This housing carries a robot thumb's swivel axis and the worm that turns it, 500 a year, at up to 1.6 N m, which means 208 N of thrust along the worm. On the swivel axis, with x = 0 at the front bearing's outer face, sit a 13 × 4 mm bearing (flange 15 × 1 mm at x = 0) and a 16 × 5 mm bearing from x = 16.9 (flange 18 × 1 mm at its rear), with the thumb's bracket turning between them until its heel meets a stop 8.5 mm toward the palm's middle, where the swivel finds its zero; the worm lies crosswise at x = 26.4, 12 mm below the axis, in two 7 × 2 mm bearings, between thrust faces 7.5 mm to the palm's middle and 7.7 mm to the outside. A frame lies 4.5 mm above the axis with M3 screws at x = 3.4 and 14.4, 13.1 mm toward the middle, a circuit board lies 18.5 mm below, the hand's back cover curves in outside the worm, to about 9 mm outside the axis at 17.5 mm below it, the worm's motor plate is screwed on 12.5 mm toward the middle (M1.6 at x = 21.8, 1.2 mm above the axis, and at x = 31, 5.2 mm below it), and the thumb's cable needs a tie point.

Worm and wheel run well only if their 12 mm centre distance holds under load. All four bearing seats are therefore in one piece, milled from 7075 and anodised.

- **Spine:** a bar 8.8 mm wide and 11 mm high lies under the frame and takes both M3 screws. It joins the two posts past the turning bracket, and its side is the stop for the bracket's heel.
- **Posts:** 3 and 4 mm thick, each the bearing's width less its flange. The flanges rest on the outside, so the seats are plain through-bores.
- **Worm walls:** one 7 mm bore runs through both, which keeps the bearings in line. The inner wall is 5 mm thick at the worm and 3.3 mm above it, beside the wheel, where the motor plate's screws go in. The outer one is 2.8 mm thick and reaches deeper, with up to 2 mm of metal under its bearing, bevelled away toward the outside, and still stays above the board. The bevel, which clears the back cover, opens the bore's underside over its outermost 1 mm, so the bearing has metal under only 1.5 of its 2 mm there.
- **Bulkhead:** the rear post runs down between the worm walls and ties them together against the 208 N.
- **Cable:** a small ear with a 2.2 mm hole on the front post takes the tie.

The part in build123d (millimetres):

```python
"""Swivel housing, placed as in the hand: y points to the outside and z up.

The swivel axis lies at y = 26.3, z = 24.5, and the brief's x = 0 is at x = -50.4 here.
"""

import math
from build123d import *

PLAY = 0.1  # the outer worm wall and the thick part of the inner one end this far below the level of the spine's underside
CLEAR = {1.6: 1.8, 2: 2.2, 2.5: 2.7, 3: 3.2}  # ISO 273 fine, but medium for M1.6
WORM_BEARING_D = 7  # 618/3, open, 2 wide, 130 N at rest
THRUST_W = 3.5
FRONT_BEARING, REAR_BEARING, SWIVEL_FLANGE = (13, 4, 15), (16, 5, 18), 1  # F695ZZ and F625ZZ, 430 and 670 N at rest: outside, width, flange
BEARING_WALL = 2.5  # thickness of the worm's motor plate
MODULE, MOTOR_TEETH, SCREW_TEETH = 0.4, 23, 27
GEAR_CENTRES = MODULE * (MOTOR_TEETH + SCREW_TEETH) / 2
PLATE_HOLES = [(4.6, 3.2), (-4.6, -3.2)]  # about the origin of WORM_PLATE, 10 mm above the worm
KNUCKLE_Z = 20
FINGER_W = 13
DECK_Z = 9
SWIVEL_Y, SWIVEL_Z = 26.3, 24.5
WORM_MODULE, WHEEL_TEETH, WORM_PITCH_D = 0.7, 22, 8.6
WORM_X, WORM_L = -24, 8
SHIM_T = 0.2
WORM_FLOAT = 0.03
WORM_WALLS = (SWIVEL_Y - WORM_L / 2 - THRUST_W, SWIVEL_Y + WORM_L / 2 + THRUST_W + SHIM_T + WORM_FLOAT)
WORM_CENTRES = (WORM_MODULE * WHEEL_TEETH + WORM_PITCH_D) / 2
WORM_Z = SWIVEL_Z - WORM_CENTRES
POST_XS, POST_TS, POST_RS = (-49.4, -33.5), [b[1] - SWIVEL_FLANGE for b in (FRONT_BEARING, REAR_BEARING)], (8, 9.4)
SPINE_FROM, SPINE_TO, SPINE_BOTTOM, WORM_WALL_Y, WHEEL_WALL_Y = 9, 17.8, 18, 13.8, 17.1
WORM_WALL_T, WORM_WALL_BELOW = 2.8, 4.3
KEEL_Z, KEEL_RAMP = WORM_Z - 5.5, 3  # beside the board, the outer wall reaches deeper under its bearing
TIE_EAR, TIE_EAR_R = (33.4, 18), 2  # on the front post, for the thumb's lead
SPINE_HOLES = [(-47, 13.2), (-36, 13.2)]
FRAME_DECK = KNUCKLE_Z + DECK_Z
CUT = Mode.SUBTRACT


def span(x0, x1, y0, y1, radius=0, mode=Mode.ADD):
    """A rectangle by its edges, in the open sketch."""
    with Locations(((x0 + x1) / 2, (y0 + y1) / 2)):
        return RectangleRounded(x1 - x0, y1 - y0, radius, mode=mode) if radius else Rectangle(x1 - x0, y1 - y0, mode=mode)


def discs(points, d, mode=Mode.ADD):
    """Circles of diameter d, in the open sketch."""
    with Locations(*points):
        return Circle(d / 2, mode=mode)


def outline(*corners):
    """A face from corners (x, y) or (x, y, radius), facing +z."""
    points = [Vector(*c[:2]) for c in corners]
    turns = []
    for k, c in enumerate(corners):
        p, r = points[k], c[2] if len(c) > 2 else 0
        a, b = (points[k - 1] - p).normalized(), (points[(k + 1) % len(points)] - p).normalized()
        half = math.radians(a.get_angle(b)) / 2
        turns.append([p + a * (r / math.tan(half)), p + (a + b).normalized() * (r / math.sin(half) - r), p + b * (r / math.tan(half))] if r else [p])
    return closed(turns)


def belt(*circles):
    """The face inside a belt round circles ((x, y), radius), listed anticlockwise; radius 0 is a corner."""
    normals = []
    for (p, r), (q, s) in zip(circles, circles[1:] + circles[:1]):
        normals.append(math.atan2(q[1] - p[1], q[0] - p[0]) - math.acos((r - s) / math.dist(p, q)))
    turns = []
    for k, (p, r) in enumerate(circles):
        start, wrap = normals[k - 1], (normals[k] - normals[k - 1]) % math.tau
        turns.append([Vector(p[0] + r * math.cos(start + wrap * f), p[1] + r * math.sin(start + wrap * f)) for f in ((0, 0.5, 1) if r else (0,))])
    return closed(turns)


def closed(turns):
    """Joins corners and three-point arcs by straight lines."""
    edges = []
    for before, turn in zip(turns[-1:] + turns, turns):
        edges.append(Edge.make_line(before[-1], turn[0]))
        if len(turn) == 3:
            edges.append(Edge.make_three_point_arc(*turn))
    face = Face(Wire(edges))
    return face if face.normal_at().Z > 0 else -face


WORM_OUTER_Y = WORM_WALLS[1] + WORM_WALL_T
WORM_PLATE = Plane((WORM_X, WORM_WALL_Y - BEARING_WALL, WORM_Z + GEAR_CENTRES), x_dir=(-1, 0, 0), z_dir=(0, 1, 0))

axis, rear, bottom = (SWIVEL_Y, SWIVEL_Z), POST_XS[1], WORM_Z - WORM_WALL_BELOW
bilge = [(WORM_WALLS[1], KEEL_Z), (WORM_OUTER_Y - 2, KEEL_Z), (WORM_OUTER_Y, bottom + 3)]  # follows the back cover
with BuildPart() as housing:
    with BuildSketch(Plane.YZ.offset(POST_XS[0])):  # spine under the frame
        span(SPINE_FROM, SPINE_TO, SPINE_BOTTOM, FRAME_DECK)
    extrude(amount=rear - POST_XS[0])
    with BuildSketch(Plane.YZ.offset(POST_XS[0])):  # front post, with an ear for a cable tie
        add(belt((axis, POST_RS[0]), ((SPINE_TO + 0.2, FRAME_DECK), 0), ((WORM_WALL_Y, FRAME_DECK), 0), ((WORM_WALL_Y, SPINE_BOTTOM), 0), ((SPINE_TO, SPINE_BOTTOM), 0)))
        add(belt((axis, POST_RS[0]), (TIE_EAR, TIE_EAR_R)))
        discs([TIE_EAR], CLEAR[2], CUT)
    extrude(amount=POST_TS[0])
    with BuildSketch(Plane.YZ.offset(rear)):  # rear post, on the bulkhead that takes the worm's thrust
        discs([axis], 2 * POST_RS[1])
        add(outline((WORM_WALL_Y, bottom), (WORM_WALLS[1] - KEEL_RAMP, bottom), *bilge, (WORM_OUTER_Y, SPINE_BOTTOM - PLAY), (SWIVEL_Y + POST_RS[1], SWIVEL_Z), (SWIVEL_Y, FRAME_DECK), (WORM_WALL_Y, FRAME_DECK)))
    extrude(amount=POST_TS[1])
    with BuildSketch(Plane.YZ.offset(rear)):  # the worm's two walls
        span(WORM_WALL_Y, WHEEL_WALL_Y, bottom, FRAME_DECK)
        span(WORM_WALL_Y, WORM_WALLS[0], bottom, SPINE_BOTTOM - PLAY)
    extrude(amount=WORM_X + FINGER_W / 2 - rear)
    with BuildSketch(Plane.YZ.offset(rear)):
        add(outline(*bilge, (WORM_OUTER_Y, SPINE_BOTTOM - PLAY), (WORM_WALLS[1], SPINE_BOTTOM - PLAY)))
    extrude(amount=WORM_X + WORM_WALL_BELOW - rear)
    for x, thick, bearing in zip(POST_XS, POST_TS, (FRONT_BEARING, REAR_BEARING)):
        with BuildSketch(Plane.YZ.offset(x)):
            discs([axis], bearing[0])
        extrude(amount=thick, mode=CUT)
    with Locations(Plane((WORM_X, 0, WORM_Z), z_dir=(0, -1, 0))):
        Hole(WORM_BEARING_D / 2, WORM_OUTER_Y)
    with BuildSketch(WORM_PLATE):
        discs(PLATE_HOLES, 1.6)
    extrude(amount=BEARING_WALL + WHEEL_WALL_Y - WORM_WALL_Y, mode=CUT)
    with Locations(*[(x, y, FRAME_DECK) for x, y in SPINE_HOLES]):
        Hole(3 / 2)

result = housing.part
```
